Each pedal leg of an elliptical exerciser ends in a steel eye that rocks on a fixed 16 mm axle, and this bearing goes into both ends of the eye. The eye is 57.4 mm long, 45 mm outside and 41 mm in bore. It hangs centrally between the flat cheeks of a fork, 64 mm apart inside, which also guide it sideways. The leg rocks about 20 degrees either way once a second, and swings up by some 90 degrees for storage. With the user on the front of the pedal, one bearing can see 1,500 N. It should run quietly in dry rooms without any greasing. At four per machine, that makes 80,000 a year.

Slow rocking under a moderate load suits a plain bushing. I mould it in PA6, which runs on steel without grease. The bore is 21 mm long, so 1,500 N presses it with 1,500 / (16 x 21) = 4.5 MPa.

The 3 mm flange is as wide as the eye and keeps steel off steel at the fork's cheeks, with 0.3 mm to spare at each side. Behind it, 18 mm sit in the eye with 0.08 mm of press; the end is tapered to start the fit. The bore has 0.3 mm of clearance on the axle.

Between a 16 mm axle and a 41 mm eye, a solid ring would be over 12 mm thick and would sink as it cools. So six pockets, open at the flange, leave two rings of just under 3 mm, joined by six 2 mm ribs and a floor.

Neither fit can have draft. Both are moulded with stock and sized on a lathe.

CAD program (CadQuery, mm):

```python
"""Leg bushing."""

import math

import cadquery as cq

LEG_AXLE = 16
EYE_TUBE = (45, 2)
BUSH_FLANGE = 3
BUSH_LENGTH = 18
RUN = 0.3
TIGHT = 0.08
SLEEVE_BORE = EYE_TUBE[0] / 2 - EYE_TUBE[1]
LEG_BUSH = (2 * SLEEVE_BORE, LEG_AXLE, EYE_TUBE[0])


def turned(profile):
    """The profile (r, z) revolved about z."""
    return cq.Workplane("XZ").polyline(profile).close().revolve(360, (0, 0, 0), (0, 1, 0))


def bushing(seat, axle, flange):
    """Its profile."""
    bore, fit = (axle + RUN) / 2, (seat + TIGHT) / 2
    return [
        (bore, -BUSH_FLANGE),
        (flange / 2, -BUSH_FLANGE),
        (flange / 2, 0),
        (fit, 0),
        (fit, BUSH_LENGTH - 1.5),
        (fit - 0.6, BUSH_LENGTH),
        (bore, BUSH_LENGTH),
    ]


def bushing_pockets(axle, slope=1):
    """A drafted ring, parted by six ribs that thicken towards the pocket floor."""
    inner, outer = axle / 2 + 3, SLEEVE_BORE - 2.8
    bottom, top = -BUSH_FLANGE, BUSH_LENGTH - BUSH_FLANGE
    draft = BUSH_LENGTH * math.tan(math.radians(slope))

    pockets = turned([(inner, bottom), (outer, bottom), (outer - draft, top), (inner + draft, top)])
    rib = (
        cq.Workplane("YZ")
        .polyline([(-1, bottom), (1, bottom), (1 + draft, top), (-1 - draft, top)])
        .close()
        .extrude(EYE_TUBE[0] / 2, both=True)
    )
    for angle in (0, 120, 240):
        pockets = pockets.cut(rib.rotate((0, 0, 0), (0, 0, 1), angle))
    return pockets


size = LEG_BUSH

result = turned(bushing(*size)).cut(bushing_pockets(size[1]))
```
